The fixed core of a small outrunner motor joins its stator and bearings to a quadcopter's arm. Heights are from the arm's face, on the motor's axis: four M3 screws come up on a 19 mm circle and end at 4 mm; the stator, bored 13 mm, occupies 7 to 19 mm, and its coils hang 2.2 mm lower; their three leads, each 2.2 mm thick, run out side by side along the arm, beneath the rotor ring; two bearings of 5 x 11 x 5 mm occupy 3.5 to 8.5 and 15.5 to 20.5 mm; a rotor ring of 30.6 mm bore turns around it all from 5.5 mm up. The shaft pulls the lower bearing upwards with 20 N, the stator's torque peaks at 0.42 N m, dust gets in, and 8,000 are needed a year.

Bearings and stator must share one axis, or the rotor touches the stator. So the base is one turned piece, with both bearing seats bored in one chucking. Aluminium 7075-T6 holds the M3 threads in a flange only 4 mm thick, which leaves 0.8 mm under the coils.

The tube is 12.96 mm outside, a glue fit in the stator. The peak torque shears the glue at about 65 N / 490 mm² = 0.13 MPa. A 15 mm shoulder sets the stator's height at 7 mm.

Inside, the seats are 10.99 mm for a light press, and a 9.5 mm bore between them leaves a shoulder for each bearing. The lower bearing goes in from below, so the shaft's pull drives it against its shoulder instead of out of its seat. The tube's wall is 1 mm at the seats.

The flange is 26 mm across, narrower than the rotor ring. Four milled scallops remove metal between the screws. The one that faces along the arm is also the leads' way out, since the 1.5 mm between flange and rotor ring is too low for them: side by side they take 6.6 mm of its 10.5 mm mouth.

The part in CadQuery (millimetres):

```python
"""Motor base."""

import cadquery as cq

MOTOR_PCD = 19
STATOR_BORE = 13
STATOR_Z = 7
BASE_D, BASE_T, SHOULDER_D, TUBE_H, TUBE_BORE, SCALLOP_D, SCALLOP_AT = 26, 4, 15, 20.5, 9.5, 11, 13.5
BEARING_D = 11
BEARING_W = 5
LOWER_BEARING_Z = 3.5
UPPER_BEARING_Z = TUBE_H - BEARING_W
GLUE_GAP = 0.04
BEARING_FIT = 0.01
LEAD_IN = 0.3

seat, tube, lower = (BEARING_D - BEARING_FIT) / 2, (STATOR_BORE - GLUE_GAP) / 2, LOWER_BEARING_Z + BEARING_W
base = (
    cq.Workplane("XZ")
    .polyline([(seat + LEAD_IN, 0), (BASE_D / 2, 0), (BASE_D / 2, BASE_T - LEAD_IN), (BASE_D / 2 - LEAD_IN, BASE_T), (SHOULDER_D / 2, BASE_T), (SHOULDER_D / 2, STATOR_Z),
               (tube, STATOR_Z), (tube, TUBE_H - LEAD_IN), (tube - LEAD_IN, TUBE_H), (seat + LEAD_IN, TUBE_H), (seat, TUBE_H - LEAD_IN), (seat, UPPER_BEARING_Z),
               (TUBE_BORE / 2, UPPER_BEARING_Z), (TUBE_BORE / 2, lower), (seat, lower), (seat, LEAD_IN)])
    .close()
    .revolve(360, (0, 0, 0), (0, 1, 0))
)
scallops = cq.Workplane("XY").polarArray(SCALLOP_AT, 0, 360, 4).circle(SCALLOP_D / 2).extrude(BASE_T)
screws = cq.Workplane("XY").polarArray(MOTOR_PCD / 2, 45, 360, 4).circle(1.5).extrude(BASE_T)  # M3

result = base.cut(scallops).cut(screws)
```
